When the mains fails, a server supply must carry on for 12 ms. One capacitor on its 390 V bus provides the energy.

- The converter takes 225 W from the bus and works down to 300 V.
- The bus can reach 427 V for a moment before a protection circuit stops it.
- Capacitance may be 20% under its nominal value.
- The board, 1.6 thick, has two 2.0 mm holes 10 apart.
- Around the centre between the holes the nearest parts are a choke at 13 mm, a small transformer at 13.9, a diode's lead at 14.3 and a finned heat sink at 14.8. An insulating film lies 32.2 above the board.
- The heat sink runs in the nineties; cooling air passes along the board.
- 50,000 a year.

The energy sets the size: 2 × 225 × 0.012 / (390² - 300²) = 87 µF. On 50 Hz mains the bus also ripples at 100 Hz, and a failure at its lowest point finds 225 / (2π × 100) = 0.36 J less in the can. That raises the need to 2 × (2.7 + 0.36) / (390² - 300²) = 99 µF, or 123 µF with 20% tolerance. A 120 µF can that is 20% low has 96 µF and lasts only 11.7 ms, 0.3 short. So the 120 µF can drawn here misses the need, and the next catalogue value, 150 µF, must replace it: 20% low it still has 120 µF and lasts 15 ms. At 450 V such a can is commonly 25 across and 25 high. To make room, the choke must move 2 mm away from the can, and the can's holes 1 mm away from the heat sink. A 450 V rating covers the 427 V excursion.

An aluminium electrolytic is the usual way to store this much energy at this voltage in such a space. The can drawn is 22 across and 25 high. It stands 2 mm from the choke and 3.8 from the heat sink's fins, so air passes round it, and 7 mm stays free under the film.

Two stiff pins of 1.75, 10 apart, enter the 2.0 holes and stand 1.2 out below the board. They carry the can without a clamp once soldered. The can's life beside the hot sink is still to be tested.

The model, in FreeCAD:

```python
"""Bulk capacitor."""

import FreeCAD as App
import Part
from FreeCAD import Vector

BOARD_T = 1.6
LEADS = {
    "bulk": (1.75, [(0, -5), (0, 5)]),
}
LEAD_L = BOARD_T + 1.2


def leads(kind, top=0.5):
    d, places = LEADS[kind]
    return [
        Part.makeCylinder(d / 2, LEAD_L + top, Vector(x, y, -LEAD_L))
        for x, y in places
    ]


can = Part.makeCylinder(11, 25)
rims = [e for e in can.Edges if isinstance(e.Curve, Part.Circle)]
can = can.makeFillet(1, rims)
can = can.multiFuse(leads("bulk")).removeSplitter()

result = can
Part.show(result)
```
